The stand for our two-bath lifting unit needs a long horizontal member at two levels, the same part for both. Measured from the centre of the left end frame, frames join it at 0, 1,035 and 2,070 mm, and posts at 473 and 1,508 mm. All of these are 60 mm wide.

At the upper level a guide rail lies on its back from 170 to 1,830 mm, and stops and catches are set to position during assembly. At the lower level, feet and bath brackets are set the same way. The lifting column rolls along the rail on two rollers 452 mm apart, each with 490 N. The air is damp and carries cleaning liquid. The stand may be 2,400 mm long. We need 60 a year.

Many things fasten to this member, on several faces, and some are only positioned at assembly. A slotted 60 x 60 aluminium profile takes them all without a drilled hole, and one part serves both levels. It is sold anodised, which suits the damp, so the only work is a saw cut at each end.

The length is 2,130 mm: 2,070 between the end frames plus half a 60 mm frame at each end, so that the ends lie flush.

The longest gap between supports is 562 mm. One roller in its middle gives 490 N x 562 / 4 = 69 N m. The top and bottom skins alone, 2 mm thick and less their slots, have a section modulus of 5,600 mm³, so the stress stays near 12 MPa. The sag is about 0.15 mm, which the rollers won't notice.

The part in CadQuery (millimetres):

```python
"""Rack beam, along z from its left end; the centre of the left end frame is at z = 30."""

import cadquery as cq

PROFILE, PROFILE_R = 60, 3
HALF = PROFILE / 2
SLOT_W, SLOT_LIP, CHAMBER_W, SLOT_DEPTH = 10.2, 4.5, 20, 12.5
PROFILE_WALL, CORE_D, CORE_BORE = 2, 16, 10
TANK_PITCH = 1035
BEAM_L = 2 * TANK_PITCH + PROFILE


def profile(length):
    floor = HALF - SLOT_DEPTH
    skin, cheek, inner, rib = HALF - PROFILE_WALL, CHAMBER_W / 2 + PROFILE_WALL, floor - PROFILE_WALL, PROFILE_WALL / 2
    core = CORE_D / 2
    lip = HALF - SLOT_LIP

    body = (
        cq.Workplane("XY")
        .rect(PROFILE, PROFILE)
        .extrude(length)
        .edges("|Z")
        .fillet(PROFILE_R)
        .faces(">Z")
        .workplane()
        .hole(CORE_BORE)
    )

    # T-slot, corner chamber and core chamber of one quarter
    cavities = (
        cq.Workplane("XY")
        .polyline([
            (floor, -CHAMBER_W / 2), (lip, -CHAMBER_W / 2), (lip, -SLOT_W / 2), (HALF, -SLOT_W / 2),
            (HALF, SLOT_W / 2), (lip, SLOT_W / 2), (lip, CHAMBER_W / 2), (floor, CHAMBER_W / 2),
        ])
        .close()
        .polyline([(floor, cheek), (skin, cheek), (skin, skin), (cheek, skin), (cheek, floor)])
        .close()
        .polyline([
            (core, rib), (inner, rib), (inner, cheek - rib), (cheek - rib, inner),
            (rib, inner), (rib, core), (core * 0.7, core * 0.7),
        ])
        .close()
        .extrude(length)
    )
    for i in range(4):
        body = body.cut(cavities.rotate((0, 0, 0), (0, 0, 1), 90 * i))
    return body


result = profile(BEAM_L)
```
